Where a 4 mm glass-braided lead leaves a hot resistor it passes a punched hole, 8.7 mm in diameter, in a 1.21 mm aluminium plate. Design the piece that keeps the braid off that edge. It is fitted from behind the plate, and wet cement then sets round whatever lies there; it must not come out through the hole. The lead carries up to 780 V, is threaded through by hand, and may be bent to any side outside. The plate can reach 350 °C. We use 40,000 a year.

At 350 °C plastics and rubber are out, so this is steatite, dry-pressed, fired and glazed. Pressing wants a shape without undercuts: a plain barrel with one flange at its end.

The barrel is 8 mm across, which leaves 0.35 mm a side in the hole and easily absorbs the 1% or so that firing scatters. The flange, 12 mm across and 2.5 mm thick, sits behind the plate. Even with the barrel pushed against one side of the hole it overlaps the far edge by 1.3 mm, so it can't pull through.

The bore is 4.6 mm, 0.3 mm a side round the braid, with 0.4 mm chamfers at both mouths for threading and to spare the glass. The barrel stands 5 mm proud of the plate, so a bent lead rests on glazed ceramic and not on metal. Its nose is rounded to 0.8 mm.

The part in FreeCAD (millimetres):

```python
"""Bush."""

import FreeCAD as App
import Part
from FreeCAD import Vector

BUSH_D, BUSH_PROUD, BUSH_BORE, BUSH_NOSE_R, BUSH_CHAMFER = 8, 5, 4.6, 0.8, 0.4
PLATE_T = 1.21
FLANGE_D = 12
FLANGE_T = 2.5

top = PLATE_T + BUSH_PROUD

flange = Part.makeCylinder(FLANGE_D / 2, FLANGE_T, Vector(0, 0, -FLANGE_T))
bush = flange.fuse(Part.makeCylinder(BUSH_D / 2, top)).removeSplitter()

nose = [e for e in bush.Edges if abs(e.CenterOfMass.z - top) < 1e-6]
bush = bush.makeFillet(BUSH_NOSE_R, nose)

bore = Part.makeCylinder(BUSH_BORE / 2, FLANGE_T + top + 2, Vector(0, 0, -FLANGE_T - 1))
bush = bush.cut(bore)

rims = [
    e for e in bush.Edges
    if isinstance(e.Curve, Part.Circle) and abs(e.Curve.Radius - BUSH_BORE / 2) < 1e-6
]
bush = bush.makeChamfer(BUSH_CHAMFER, rims)

result = bush
Part.show(result)
```
